A 5 V switch board, a strip 7 mm wide, is screwed flat into a pocket 7.2 mm wide in a steel housing, and its back has bare vias that must not touch the steel. Measured from its Ø1.8 screw hole, the strip reaches 11.6 mm up and 10.2 mm down. Leads are soldered to its back 8.5 mm below the hole; the pocket is deeper there, from 6.9 mm below the hole downward, over a width of 7 mm and with corners of 2.05 mm radius. The switches sense a magnet inside the housing, so whatever goes between strip and steel should add no more than 0.3 mm. The part is placed by hand, 1,800 times a year.

Five volts need hardly any insulation; the film only has to survive the vias' sharp edges under a screw. Polyester of 0.2 mm does that and moves the switches little from their magnet.

It is self-adhesive and goes on the strip before the strip goes into the housing, so it can't slip while the screw is tightened. The outline follows the strip's edges and hole at an even margin, which lets the fitter line it up by eye. Eye and die together can put an edge about 0.3 mm out, while the pocket has 0.2 mm to spare beside the strip: a film of the strip's own width could stick out 0.1 mm too far for the pocket, and cover 0.3 mm of the screw hole. So the margin is 0.3 mm: the film is 6.4 mm wide, its hole is Ø2.4, and it ends 11.3 mm above the hole's middle, short of the strip's upper end.

At the lower end it stops 7.6 mm below the hole. That keeps it 0.9 mm off the middle of the solder joints, yet it still reaches 0.7 mm past the edge of the deeper pocket. Some bare board does lie over steel, at that pocket's round corners and in the margin round the film and in its hole, but the film's 0.2 mm holds it clear. The film's lower corners are rounded to 1 mm, so they don't lift.

A steel-rule die cuts hole and outline in one stroke, which keeps them in register.

The model, in build123d:

```python
"""Strip film."""

from build123d import *

SMALL_CLEAR = 1.8
STRIP_W = 7
STRIP_FROM = 35
STRIP_TO = 56.8
STRIP_SCREW_Z = 45.2
FILM_T, FILM_FROM = 0.2, 37.6  # between the strip's back and the pocket's floor
FILM_MARGIN = 0.3  # back from the strip's edges and hole: eye and die can put the film so far out
STRIP_CORNER = 2.2
STRIP_TOP_CORNER = 1


def sharp(sketch):
    """The corners of a sketch at which its outline kinks."""
    def kinks(v):
        at = Vector(v)
        ways = [e % (0 if (e @ 0 - at).length < 1e-4 else 1) for e in sketch.edges() if min((e @ 0 - at).length, (e @ 1 - at).length) < 1e-4]
        return len(ways) == 2 and abs(ways[0].dot(ways[1])) < 0.999
    return [v for v in sketch.vertices() if kinks(v)]


def strip_outline():
    """The origin lies in the screw's hole; +y runs up the strip."""
    with BuildSketch() as outline:
        with Locations((0, STRIP_FROM - STRIP_SCREW_Z)):
            Rectangle(STRIP_W, STRIP_TO - STRIP_FROM, align=(Align.CENTER, Align.MIN))
        fillet(outline.vertices().group_by(Axis.Y)[0], STRIP_CORNER)
        fillet(outline.vertices().group_by(Axis.Y)[-1], STRIP_TOP_CORNER)
        Circle(SMALL_CLEAR / 2, mode=Mode.SUBTRACT)
    return outline.sketch


def film_outline():
    """The strip's back, short of its edges, hole and solder joints."""
    with BuildSketch() as outline:
        add(strip_outline())
        offset(amount=-FILM_MARGIN)
        with Locations((0, FILM_FROM - STRIP_SCREW_Z)):
            Rectangle(2 * STRIP_W, STRIP_TO - STRIP_FROM, align=(Align.CENTER, Align.MAX), mode=Mode.SUBTRACT)
        fillet(sharp(outline), STRIP_TOP_CORNER)
    return outline.sketch


with BuildPart() as film:
    extrude(film_outline(), FILM_T)

result = film.part
```
